- One of two folding blades on a drone rotor that turns anticlockwise seen from above.
- Datum: the blade's pivot axis, upright, 21 mm from the rotor axis; X outward.
- Rotor diameter: 550 mm.
- Rotor thrust: 47 N at up to 4,900 rpm, shared by both blades; hover near 3,100 rpm.
- Hub: two flat plates 6 mm apart. Between them go the root, two 0.5 mm washers and a wave washer that fills 0.5 mm.
- Pivot post: hardened, 7 mm diameter.
- Two 6 mm hub spacers stand at (−13.9, ±7.1). The blade must fold at least 90° each way before it meets them.
- Outdoors, in rain. 2,000 a year, in pairs of matched mass.

Twist, taper and matched mass at 2,000 a year point to injection moulding; glass-filled nylon gives the stiffness.

From pivot to tip is 275 − 21 = 254 mm. Pitch falls from 20° near the root to 8.5° at the tip, because the outer sections move faster. The chord is about 46 mm at its widest (44 mm in plan), close to the root, and 17 mm at the tip, while thickness drops from 4 to 1.6 mm. That keeps mass inboard. The trailing edge is left 0.8 mm thick so that the mould fills.

I estimate 25 g centred 117 mm from the rotor axis. At 4,900 rpm it pulls with 0.025 × 0.117 × 513² ≈ 770 N. Beside the 7.1 mm pivot hole the root keeps 11.9 × 4.5 mm, so about 14 MPa. Bending from thrust comes on top, and a spin test must settle it.

The root is 4.5 mm thick, which leaves the 1.5 mm for washers. Its 9.5 mm radius clears the spacers while the blade swings.

CAD program (CadQuery, mm):

```python
"""Blade CCW."""

import math
import cadquery as cq

WHEELBASE = 940
SPAN = 1490
PIVOT_R = 21
ROOT_T, ROOT_R, ROOT_POINT, ROOT_HOLE = 4.5, 9.5, 24, 7.1
BLADE_L = (SPAN - WHEELBASE) / 2 - PIVOT_R
BLADE = [  # x from the pivot, leading edge y and z, width in plan, pitch angle, thickness
    (4, 7, 0, 14, 0, 3.6),
    (15, 9, 0.4, 19, 4, 3.8),
    (28, 10, 1.4, 30, 15, 4),
    (43, 11, 2, 42, 20, 4),
    (62, 11, 2.2, 42, 19, 3.8),
    (100, 10.5, 2.2, 36, 15.5, 3.2),
    (150, 9, 2, 29, 12.5, 2.7),
    (200, 7.5, 1.8, 23, 10.5, 2.1),
    (BLADE_L, 6, 1.6, 17, 8.5, 1.6),
]
BLADE_STEPS, BLADE_CAMBER = 18, 0.035
BLADE_LAND = 0.8  # a blunt trailing edge


def sin(degrees):
    return math.sin(math.radians(degrees))


def cos(degrees):
    return math.cos(math.radians(degrees))


def tan(degrees):
    return math.tan(math.radians(degrees))


def polar(radius, degrees):
    return radius * cos(degrees), radius * sin(degrees)


def blade_rows():
    """Sections at even steps, on fair curves through BLADE."""
    stations = [row[0] for row in BLADE]
    plan, twist = (
        cq.Edge.makeSpline([cq.Vector(*row[columns]) for row in BLADE], parameters=stations)
        for columns in (slice(1, 4), slice(4, 6))
    )
    steps = [stations[0] + (BLADE_L - stations[0]) * k / BLADE_STEPS for k in range(BLADE_STEPS + 1)]
    return [
        (x, *plan.positionAt(x, mode="parameter").toTuple(), *twist.positionAt(x, mode="parameter").toTuple()[:2])
        for x in steps
    ]


def mean_line(row, share, way):
    """The point at that share of the chord behind the leading edge."""
    x, lead_y, lead_z, width, pitch, _ = row
    arch = 4 * BLADE_CAMBER * width * share * (1 - share) * min(1, x / BLADE[3][0])
    return cq.Vector(x, way * (lead_y - share * width), lead_z - share * width * tan(pitch) + arch)


def aerofoil(row, way):
    shares = (1, 0.8, 0.55, 0.3, 0.12, 0.03)
    half = [cq.Vector(0, 0, 1.3 * (row[5] - BLADE_LAND / 3) * math.sqrt(s) * (1 - s) + s * BLADE_LAND / 2) for s in shares]
    upper = [mean_line(row, s, way) + h for s, h in zip(shares, half)]
    lower = [mean_line(row, s, way) - h for s, h in zip(shares, half)]
    points = [*upper, mean_line(row, 0, way), *reversed(lower)]
    return cq.Wire.assembleEdges(
        [cq.Edge.makeSpline(points, parameters=list(range(len(points)))), cq.Edge.makeLine(points[-1], points[0])]
    )


way = 1

lean = math.degrees(math.acos(ROOT_R / ROOT_POINT))
root = (
    cq.Workplane("XY")
    .moveTo(*polar(ROOT_R, -lean))
    .lineTo(ROOT_POINT, 0)
    .lineTo(*polar(ROOT_R, lean))
    .threePointArc((-ROOT_R, 0), polar(ROOT_R, -lean))
    .close()
    .extrude(ROOT_T / 2, both=True)
    .edges(">X")
    .fillet(2)
)
blade = cq.Solid.makeLoft([aerofoil(row, way) for row in blade_rows()])
wing = root.union(cq.Workplane(obj=blade)).cut(
    cq.Workplane("XY").circle(ROOT_HOLE / 2).extrude(ROOT_T, both=True)
)

result = wing
```
